This is the front leg of a welded side frame that holds one end of a hose reel. The frame's members are 90 mm wide, to enclose a chain drive, and 40 mm deep. Heights count from the deck, on which the leg stands. Its front face ends at 540 mm, where the next member leans back at 42 degrees to the horizontal. M6 screws hold a side panel at 250 and 504 mm, at half depth, and a front panel at 128 mm, at half width. The reel loads the leg's top with up to 1.9 kN downward and 0.6 kN forward. The vehicle has a left and a right one, 60 a year together, and works in the rain.

The load is small for a 90 × 40 mm section. With a 2.5 mm wall, the thrust gives 1,900 / 609 = 3 MPa. The forward force, taken as if the leg stood free, gives 0.6 kN × 531 / 8,510 = 37 MPa. S235 box tube is ample.

The foot is sawn square. The top is mitred at 24 degrees, half the 48 degrees between the two members, so that both cut faces match and weld all round. The front wall is then 540 mm long and the rear wall 522 mm.

The panels are held by rivet nuts in 9 mm holes. The two side holes pass through both side walls, so the same piece serves left and right. The front hole goes through the front wall only.

CAD program (CadQuery, mm):

```python
"""Upright front."""

from math import radians, tan
import cadquery as cq

RIVET_NUT_D = 9
BODY_Z = 510
DECK_TUBE_H = 40
UPRIGHT_W, UPRIGHT_H, UPRIGHT_WALL, UPRIGHT_R = 90, 40, 2.5, 5
DECK_Z = BODY_Z + DECK_TUBE_H
SHOULDER_Z = 1090
SLOPE = 42
UPRIGHT_MID = UPRIGHT_H / 2
MITRE = (90 - SLOPE) / 2
UPRIGHT_FRONT_L = SHOULDER_Z - UPRIGHT_MID * tan(radians(MITRE)) - DECK_Z  # length on the centre line
SKIN_FRONT_ZS = (800, 1054)
FASCIA_SCREW_Z = 678


def box_tube(w, h, wall, r, length, bevel):
    """A sawn box section along z, square at the bottom and bevelled at the top."""
    outer = cq.Workplane("XY").rect(w, h).extrude(length + h).edges("|Z").fillet(r)
    inner = cq.Workplane("XY").rect(w - 2 * wall, h - 2 * wall).extrude(length + h).edges("|Z").fillet(r - wall)
    rise = h * tan(radians(bevel))
    waste = (
        cq.Workplane("YZ")
        .polyline([(-h, length + rise), (h, length - rise), (h, length + 2 * h), (-h, length + 2 * h)])
        .close()
        .extrude(w, both=True)
    )
    return outer.cut(inner).cut(waste)


# holes for rivet nuts in both side walls, so that the tube serves left and right
skin_holes = (
    cq.Workplane("YZ")
    .pushPoints([(0, z - DECK_Z) for z in SKIN_FRONT_ZS])
    .circle(RIVET_NUT_D / 2)
    .extrude(UPRIGHT_W, both=True)
)
fascia_hole = (
    cq.Workplane("XZ", origin=(0, -UPRIGHT_MID, FASCIA_SCREW_Z - DECK_Z))
    .circle(RIVET_NUT_D / 2)
    .extrude(-UPRIGHT_WALL)
)

upright = box_tube(UPRIGHT_W, UPRIGHT_H, UPRIGHT_WALL, UPRIGHT_R, UPRIGHT_FRONT_L, MITRE)
result = upright.cut(skin_holes).cut(fascia_hole)
```
